- Sits between a 40 mm fan and the finger guard in front of it. Blades close behind a guard are noisy, so at least 10 mm of air is wanted between them.
- The blades end 5.2 mm inside the fan's face.
- Length available: 8 mm. Outline: within the fan's 40 mm square.
- Clamped by three M3 screws of 250 N each, at (±16, 16) and (-16, -16) mm from the axis, seen from the front.
- It lines up the layers. In front, 1.6 mm pegs enter it by 1.8 mm at (11.5, 17.4) and (-17.4, -11.5) mm. Behind, the fan has 1.75 mm holes, 2.2 mm deep, at the same places.
- Exhaust air to 60 °C, flame class V-0. Needed: 60,000 a year.

With the blades 5.2 mm inside the fan, a length of 6.5 mm gives 11.7 mm of air before the guard's frame, and stays under the 8 mm allowed.

The piece is a square ring of PC-ABS V0, 38.8 mm outside with a 36.6 mm bore. That leaves 1.1 mm of wall at the middle of each side and puts the material in the corners, where the screws clamp. The 750 N in all is a light load for them.

Solid corners would sink and cool slowly, so six blind cores of 2.2 mm, 5 mm deep, lighten them from the fan's side. They are left out where the pegs stand.

Pegs of 1.6 mm point to the fan, and 1.75 mm holes face the guard on the same axes. Every feature lies along the axis, so a mould without slides makes it.

The model, in CadQuery:

```python
"""Spacer. z = 0 lies on the fan."""

import cadquery as cq

DRAFT = 0.6
TIE = 16
TIE_HOLE = 3.5
TIES = [(-TIE, TIE), (TIE, TIE), (-TIE, -TIE)]
FREE_CORNER = (TIE, -TIE)
PEGS, PEG_D, PEG_HOLE, PEG_L = [(11.5, 17.4), (-17.4, -11.5)], 1.6, 1.75, 1.8  # they line up each layer with the next, one way round only
SPACER, SPACER_R, SPACER_L, SPACER_BORE = 38.8, 3, 6.5, 36.6
SPACER_CORE_AT, SPACER_CORE_D = (17, 11.7), 2.2  # the corners are cored from the fan's side


def spacer_cores():
    through = (
        cq.Workplane("XY")
        .circle(SPACER_BORE / 2)
        .pushPoints([*TIES, FREE_CORNER])
        .circle(TIE_HOLE / 2)
        .extrude(SPACER_L, taper=1)
    )
    # two of the eight places are left solid for the pegs
    a, b = SPACER_CORE_AT
    blind = (
        cq.Workplane("XY")
        .pushPoints([(a, b), (a, -b), (-a, b), (-b, a), (b, -a), (-b, -a)])
        .circle(SPACER_CORE_D / 2)
        .extrude(SPACER_L - 1.5, taper=1)
    )
    return through.union(blind)


outline = cq.Sketch().rect(SPACER, SPACER).vertices().fillet(SPACER_R).reset()
pegs = cq.Workplane("XY").pushPoints(PEGS).circle(PEG_D / 2).extrude(-PEG_L)

spacer = (
    cq.Workplane("XY")
    .placeSketch(outline)
    .extrude(SPACER_L, taper=DRAFT)
    .cut(spacer_cores())
    .faces(">Z")
    .workplane(origin=(0, 0, SPACER_L))
    .pushPoints(PEGS)
    .hole(PEG_HOLE, SPACER_L - 1.5)
    .union(pegs)
)

result = spacer
```
